The plunger of a 25 bar solenoid valve slides in a closed guide that keeps the oil in when the coil is taken off, and magnetic flux must cross the guide's wall without running along it. Heights are from the flat on the aluminium pump body: below it lie a 17 mm recess 1.15 mm deep with a 14 × 1.5 mm O-ring, an M14 × 1 thread to 10 mm, and an outlet drilling that begins 8.7 mm down; the plunger, 9.9 mm across, reaches from 10.5 mm below to 18.5 mm above and lifts 0.75 mm, a magnetic stop with a 9.9 mm spigot closes the guide at 29 mm, and a flux washer and coil with 12.2 mm bores slide over it from 4 mm up. A twin valve limits the radius at the flat to 13.7 mm; the boat's transom is damp and salty, and 10,000 are used yearly.

Steel would carry the flux past the plunger instead of through it, so the guide is brass, which isn't magnetic and also takes solder at the stop.

The tube is 12 mm outside and 10 mm inside. Its 1 mm wall acts as a gap in the magnetic circuit and should be thin, and at 25 bar it carries only 2.5 × 5 / 1 = 12.5 N/mm². The plunger has 0.1 mm of play in the bore.

The 19 mm hexagon takes a spanner, covers the whole 17 mm recess and squeezes the O-ring by 0.35 mm. It is 4 mm high, so the washer rests on it.

Pressure out to the recess's edge lifts the stem with 2.5 × 227 = 570 N. The thread relief under the hexagon leaves 46 mm² of metal, or 12 N/mm². About six turns of thread are stronger than that neck, so the nose can end 8.5 mm down and leave the outlet drilling open.

It is turned from hexagon bar, which leaves no flats to mill.

CAD program (FreeCAD, mm):

```python
"""Valve stem."""

import math

import FreeCAD as App
import Part
from FreeCAD import Vector

STEM_M = 14
STEM_AF, STEM_HEX_H, STEM_NOSE_L, STEM_RELIEF_D, STEM_RELIEF_L, TUBE_D, TUBE_BORE, TUBE_TOP = 19, 4, 8.5, 12.6, 2, 12, 10, 29


def half_section(*points):
    """The section of a round piece, from (diameter, z) corners."""
    corners = [Vector(d / 2, 0, z) for d, z in points]
    return Part.Face(Part.makePolygon(corners + corners[:1]))


STEM_NOSE = [(STEM_RELIEF_D, -STEM_NOSE_L), (STEM_M, 0.7 - STEM_NOSE_L), (STEM_M, -STEM_RELIEF_L), (STEM_RELIEF_D, -STEM_RELIEF_L), (STEM_RELIEF_D, 0)]
STEM_TUBE = [(TUBE_D, STEM_HEX_H), (TUBE_D, TUBE_TOP - 0.2), (TUBE_D - 0.4, TUBE_TOP)]

section = half_section((0, -STEM_NOSE_L), *STEM_NOSE, *STEM_TUBE, (0, TUBE_TOP))
stem = section.revolve(Vector(0, 0, 0), Vector(0, 0, 1), 360)

hex_r = STEM_AF / 2 / math.cos(math.radians(30))
hex_corners = [Vector(hex_r * math.cos(math.radians(60 * i)), hex_r * math.sin(math.radians(60 * i)), 0) for i in range(6)]
hexagon = Part.Face(Part.makePolygon(hex_corners + hex_corners[:1]))
stem = stem.fuse(hexagon.extrude(Vector(0, 0, STEM_HEX_H)))

bore = Part.makeCylinder(TUBE_BORE / 2, STEM_NOSE_L + TUBE_TOP + 2, Vector(0, 0, -STEM_NOSE_L - 1))
stem = stem.cut(bore).removeSplitter()

result = stem
Part.show(result)
```
